- The input shaft of a variable capacitor: it turns in place and draws a nut up by 20 mm.
- Datum: the top face of a thrust ball bearing, z = 0. The bearing is 7 mm in bore and 6 mm high; a 7 mm hole continues below it to z = -7.5.
- Nut: bronze, M6 x 0.75, 15 mm long. It spans z = -42.5 to -27.5 when down and -22.5 to -7.5 when up, and should keep its full thread throughout.
- Below the nut is a 9 mm blind bore, whose floor rises to z = -47.5.
- Coupling: 12.7 mm bore, one set screw, grips 10 mm.
- Pull: up to 200 N, always downward, which alone holds the shaft in its bearing and ends when the nut meets its lower stop; about 800 N when a motor runs the nut into its upper stop.
- Must be removable upward for greasing.
- Room above the bearing: 25 mm.
- Indoor air; 2,000 a year.

The pull seats the shaft, so it needs no clip: a shoulder on the bearing is enough, and the screw winds out for greasing. Turned back past the nut's lower stop, it loses the pull and starts to wind out, so a motor must halt before that stop. The shaft is 57.5 mm long and cannot leave through the 25 mm above the bearing: for greasing, the capacitor must first come out of its equipment, or 60 mm be cleared above the bearing.

The head is 12.7 mm across and 12.5 mm high, to fill the coupling. A flat 10 mm long and 1.2 mm deep takes the set screw and keeps its burr off the round surface. The head's underside is the shoulder.

A journal of 6.97 mm centres the shaft in the bearing. It is 5.5 mm long, so it ends inside the bearing's height. A 2 mm run-out groove follows, and the thread then starts at z = -7.5, where the raised nut ends. It runs to z = -45, past the lowered nut and 2.5 mm short of the rising floor.

The groove, 4.9 mm in diameter, is the weakest section: 800 N gives 800 / 18.9 = 42 MPa. Turning the thread under that load takes 0.48 Nm at a friction of 0.15, which adds 21 MPa of shear; together they make √(42² + 3 × 21²) = 56 MPa, against a yield of about 200 MPa. Strength is therefore no issue, and stainless 303 is chosen because it turns and threads cleanly from bar and does not rust. The tip has a 0.7 mm lead-in.

CAD program (FreeCAD, mm):

```python
"""Drive screw."""

import FreeCAD as App
import Part
from FreeCAD import Vector

EDGE = 0.3
SLIDE_PLAY = 0.03
RELIEF_W, THREAD_LEAD = 2, 0.7
BEARING_BORE = 7
HEAD_D, HEAD_H, HEAD_EDGE = 12.7, 12.5, 0.5
FLAT_DEPTH = 1.2
FLAT_L = 10
SCREW_D = 6
SCREW_L = 45
SCREW_NECK_D = 4.9
JOURNAL_D, JOURNAL_L = BEARING_BORE - SLIDE_PLAY, 5.5


def rims(part, *places):
    """The round edges at each (diameter, z)."""
    return [e for e in part.Edges if isinstance(e.Curve, Part.Circle) for d, z in places
            if abs(e.Curve.Radius - d / 2) < 1e-4 and abs(e.Curve.Center.z - z) < 1e-4]


head = Part.makeCylinder(HEAD_D / 2, HEAD_H)
journal = Part.makeCylinder(JOURNAL_D / 2, JOURNAL_L, Vector(0, 0, -JOURNAL_L))
neck = Part.makeCylinder(SCREW_NECK_D / 2, RELIEF_W, Vector(0, 0, -JOURNAL_L - RELIEF_W))
thread = Part.makeCylinder(SCREW_D / 2, SCREW_L - JOURNAL_L - RELIEF_W, Vector(0, 0, -SCREW_L))
screw = head.multiFuse([journal, neck, thread]).removeSplitter()

screw = screw.makeChamfer(HEAD_EDGE, rims(screw, (HEAD_D, HEAD_H)))
screw = screw.makeChamfer(EDGE, rims(screw, (HEAD_D, 0)))
screw = screw.makeChamfer(THREAD_LEAD, rims(screw, (SCREW_D, -SCREW_L)))

# flat for the coupling's set screw
flat = Part.makeBox(2 * FLAT_DEPTH, HEAD_D, FLAT_L,
                    Vector(HEAD_D / 2 - FLAT_DEPTH, -HEAD_D / 2, HEAD_H - FLAT_L))
screw = screw.cut(flat)

result = screw
Part.show(result)
```
